A robot's forearm link carries the elbow drive at its top and the drive that twists the hand at its bottom. Sizes are from the point where the elbow's sideways axis crosses the arm's centre line. The elbow drive's flange, 75 mm across, seats from the outer side on a plane 4 mm inboard; its 60 mm body passes inward, and six M3 screws lie on a 68 mm circle. The twist drive seats from below at 117 mm under the axis, also with a 60 mm body and six M3 on 68; its back end comes to 73 mm under the axis, and its cables leave 78 mm under it, through a clamp 22 mm wide on the inner side. Outboard of the elbow seat the space belongs to the upper arm, which folds past. Moulded half shells of 40.5 mm inner radius close round the lower end and also need a hold above the elbow. The worst load is 38 N m at the elbow, in either plane. Supply 600 a year.

The upper arm claims the outer half, so the link stays on the inner one: a 14 mm plate for the elbow drive runs down into a half tube round the twist motor. At the bottom an 8 mm ring closes the circle and gives that drive its full seat.

Bending across the plate is the hard case. Beside the elbow's 60 mm bore, the upper screw holes leave only 6.7 mm on each side. Taken alone, these strips see 38,000 / (13.4 × 14² / 6) = 87 MPa, which 6061 carries, so a dearer alloy would gain nothing. The half tube, 80.9 mm outside and 60 inside, is far stiffer.

Milling from solid gives both bores their right angle. A window 14 mm wide, cut through plate and tube above the twist motor, lets the cables pass from one drive to the other. A second opening, 24 mm wide in the tube's wall, clears the twist drive's cable clamp. The tube's outside carries the shells, with four M3 threads at the ring. The plate ends in a rounded crest 48 mm above the axis, with two more.

The model, in CadQuery:

```python
"""Forearm."""

import math
import cadquery as cq

ELBOW_Z = 1123
SHELL = 2.5  # wall of the moulded shells
SHELL_PLAY = 0.05  # between a shell and the rim that carries it
SEAM_OFFSET = 8  # from a shell's seam to its screws
LEAD_IN = 0.5  # chamfer at the mouth of a milled seat

CUP_LENGTH = 28
STACK = 8  # of the motor
BRAKE = 10  # its width
FLANGE_WIDTH = 6
MOUNT_CIRCLE = 68
MOUNT_SCREWS = 6
OUTPUT_WIDTH = 10
MOTOR_BODY = 60  # pilot in the link
MOTOR_WALL = 6
WINDING = 4
WINDING_GAP = 2
SHIELD_PLATE = 4
ENCODER_ROOM = 4
BOARD_THICKNESS = 1.6
CAP_DEPTH = 5.5
CLAMP_HALF = 11
A5_FACE = 40
A6_FACE = 962 - ELBOW_Z
FOREARM_R = 43
CREST_Z = 14.3
CREST_R = 36.3
ELBOW_RING = 14
FOREARM_RING = 8

MODULE_BACK = -OUTPUT_WIDTH - CUP_LENGTH  # back of the circular spline
MODULE_SEAT = MODULE_BACK - FLANGE_WIDTH  # face that sits on the link
STACK_TOP = MODULE_BACK - MOTOR_WALL - 1 - WINDING
SHIELD = STACK_TOP - STACK - WINDING - WINDING_GAP  # face between motor housing and end shield
BOARD = SHIELD - SHIELD_PLATE - BRAKE - ENCODER_ROOM  # the face with the encoder heads
MODULE_END = BOARD - BOARD_THICKNESS - CAP_DEPTH


def mirrored(half):
    """An outline from its right half, which runs upward."""
    return [*half, *[(-u, v, r) for u, v, r in reversed(half)]]


def outline(workplane, corners):
    """A closed wire through corners (u, v, radius), the first of them sharp."""
    points = [cq.Vector(u, v) for u, v, r in corners]
    wire = workplane.moveTo(points[0].x, points[0].y)
    for k in range(1, len(corners)):
        p, r = points[k], corners[k][2]
        if not r:
            wire = wire.lineTo(p.x, p.y)
            continue
        back = (points[k - 1] - p).normalized()
        on = (points[(k + 1) % len(points)] - p).normalized()
        half = back.getAngle(on) / 2
        start = p + back * (r / math.tan(half))
        middle = p + (back + on).normalized() * (r / math.sin(half) - r)
        end = p + on * (r / math.tan(half))
        wire = wire.lineTo(start.x, start.y).threePointArc((middle.x, middle.y), (end.x, end.y))
    return wire.close()


def shell_rim(radius):
    """Diameter of the rim that carries a round shell."""
    return 2 * (radius - SHELL - SHELL_PLAY)


def seam_angle(radius):
    """Angle from a shell's seam to its screws."""
    return round(math.degrees(math.asin(SEAM_OFFSET / radius)))


def window(x0, x1, half_width, z0, z1, r):
    """A round-cornered opening along x."""
    return (
        cq.Workplane("YZ", origin=(x0, 0, (z0 + z1) / 2))
        .rect(2 * half_width, z1 - z0)
        .extrude(x1 - x0)
        .edges("|X")
        .fillet(r)
    )


SHELL_THREAD = 10.5  # from a shell's outside to the floor of its screw's thread

seat = A5_FACE + MODULE_SEAT
floor = A6_FACE - MODULE_SEAT
roof = A6_FACE - MODULE_END + 2
crest = shell_rim(CREST_R) / 2

# forearm ring and the half barrel above it
barrel = cq.Workplane("XY", origin=(0, 0, floor)).circle(shell_rim(FOREARM_R) / 2).extrude(roof + 8 - floor)
barrel = barrel.cut(
    cq.Workplane("XY", origin=((seat + 50) / 2, 0, floor + FOREARM_RING))
    .rect(50 - seat, 100)
    .extrude(-floor - FOREARM_RING)
)
barrel = barrel.cut(cq.Workplane("XY", origin=(0, 0, floor)).circle(MOTOR_BODY / 2).extrude(roof - floor))
barrel = barrel.faces("<Z").edges(cq.selectors.RadiusNthSelector(0)).chamfer(LEAD_IN)
barrel = barrel.cut(
    cq.Workplane("XY", origin=(0, 0, floor))
    .polarArray(MOUNT_CIRCLE / 2, 0, 360, MOUNT_SCREWS)
    .circle(1.5)
    .extrude(FOREARM_RING + 2)
)

# elbow ring
elbow = outline(
    cq.Workplane("YZ", origin=(seat - ELBOW_RING, 0, 0)),
    mirrored([(35, roof, 0), (35, -40, 30), (38, -10, 30), (38, 5.7, 37), (24.8, CREST_Z + crest, crest - 0.3)]),
).extrude(ELBOW_RING)
elbow = elbow.cut(cq.Workplane("YZ", origin=(seat, 0, 0)).circle(MOTOR_BODY / 2).extrude(-ELBOW_RING))
elbow = elbow.faces(">X").edges(cq.selectors.RadiusNthSelector(0)).edges(
    cq.selectors.NearestToPointSelector((seat, 0, 0))
).chamfer(LEAD_IN) if False else elbow.faces(">X").edges(
    cq.selectors.NearestToPointSelector((seat, 0, 0))
).chamfer(LEAD_IN)
elbow = elbow.cut(
    cq.Workplane("YZ", origin=(seat, 0, 0))
    .polarArray(MOUNT_CIRCLE / 2, 90, 360, MOUNT_SCREWS)
    .circle(1.5)
    .extrude(-ELBOW_RING)
)

arm = barrel.union(elbow)
arm = arm.cut(window(-FOREARM_R, seat, 7, roof - 8, -46, 5))  # cable window
arm = arm.cut(window(-FOREARM_R, -20, CLAMP_HALF + 1, roof - 13, roof - 1, 5))

# shell screws, on each side of the seams
screw = cq.Workplane("YZ", origin=(FOREARM_R, 0, floor + FOREARM_RING / 2)).circle(1.5).extrude(-SHELL_THREAD)
a = seam_angle(FOREARM_R)
for t in (a, 180 - a, 180 + a, -a):
    arm = arm.cut(screw.rotate((0, 0, 0), (0, 0, 1), t))

screw = cq.Workplane("XY", origin=(seat - ELBOW_RING / 2, 0, CREST_Z + CREST_R)).circle(1.5).extrude(-SHELL_THREAD)
a = seam_angle(CREST_R)
for t in (a, -a):
    arm = arm.cut(screw.rotate((0, 0, CREST_Z), (1, 0, CREST_Z), t))

result = arm
```
